A splash-proof receiver box in a toy boat needs a seal under its lid. Datum: the box's centre, x across and y forward, in mm.
- The box's rim is 68 x 52 outside with R4 corners. The lid is screwed down until 1.3 remains between them.
- Three sockets stand up through the lid and must be sealed round: 15.5 x 8.1 at (0, -15), and 10.2 x 5.2 at (±23.5, -15). The two left-hand corners of the first two, and the right-hand corners of the one at +23.5, are cut off at 45°, by 2.5 on the large one and 1.3 on the small.
- Four lid posts, 4.6 across: (±13.2, -20.3) and (±28.5, 20.5).
- Keep 7.5 clear round (0, -3) for a capacitor.
- Thin leads cross the rim in notches at y 11.5, with their tops 0.75 below it.
- It stays on the lid when that is lifted. 60,000 a year.

One sheet of closed-cell foam does the work of a rim seal and three collars. At 2 mm thick it is squeezed by 0.7 mm between lid and rim, which takes up some warp in both mouldings. Over the notches nothing squeezes it, so it reaches down 0.7 mm, almost to the tops of the leads, which are bedded in sealant.

It spans the whole box. A narrow ring would need separate collars for the sockets, and would be harder to lay straight. The three socket openings are cut 0.2 mm smaller all round than the sockets, so the foam hugs them. The post holes are 4.2 mm across, tight on the posts, which also place the pad as it is stuck on. The capacitor gets a free hole of 7.6 mm.

All edges are square to the sheet, so a steel-rule die cuts outline and openings in one stroke from self-adhesive stock.

The model, in OpenSCAD:

```openscad
// Lid pad.

$fn = 96;

BOSS = 4.6;  // for tapping screws ST2.2
BOARD_HOLES = [for (s = [-1, 1], p = [[13.2, -20.3], [28.5, 20.5]]) [s * p.x, p.y]];
BOX_W = 68;
BOX_L = 52;
BOX_R = 4;
PAD_T = 2;
PAD_HUG = 0.2;
PAD_POST = BOSS - 2 * PAD_HUG;
BULK_AT = [0, -3];  // the tall capacitor stands in a hole of the pad
BULK_ROOM = 7.6;
XT60 = [15.5, 8.1, 2.5];  // width, depth, cut corner
XT30 = [10.2, 5.2, 1.3];
POWER_ROW = -15;
MOTOR_PORT_X = 23.5;
POWER_PORTS = [[XT60, 0, 0], [XT30, -MOTOR_PORT_X, 0], [XT30, MOTOR_PORT_X, 180]];  // pack, port and starboard motor: kind, x, turn
eps = 0.01;

// Section of an XT plug; its minus side, toward -x, has two cut corners that key it.
module xt_outline(kind, grow = 0) {
    x = kind[0] / 2 + grow;
    y = kind[1] / 2 + grow;
    corner = kind[2] + 0.6 * grow;
    polygon([
        [x, -y], [x, y],
        [-x + corner, y], [-x, y - corner],
        [-x, -y + corner], [-x + corner, -y]
    ]);
}

// Where the three power sockets stand up through pad and lid.
module windows(grow) {
    for (port = POWER_PORTS)
        translate([port[1], POWER_ROW])
            rotate(port[2])
                xt_outline(port[0], grow);
}

module pad_outline() {
    difference() {
        offset(r = BOX_R)
            square([BOX_W - 2 * BOX_R, BOX_L - 2 * BOX_R], center = true);
        windows(-PAD_HUG);
        for (p = BOARD_HOLES)
            translate(p)
                circle(d = PAD_POST);
        translate(BULK_AT)
            circle(d = BULK_ROOM);
    }
}

linear_extrude(PAD_T)
    pad_outline();
```
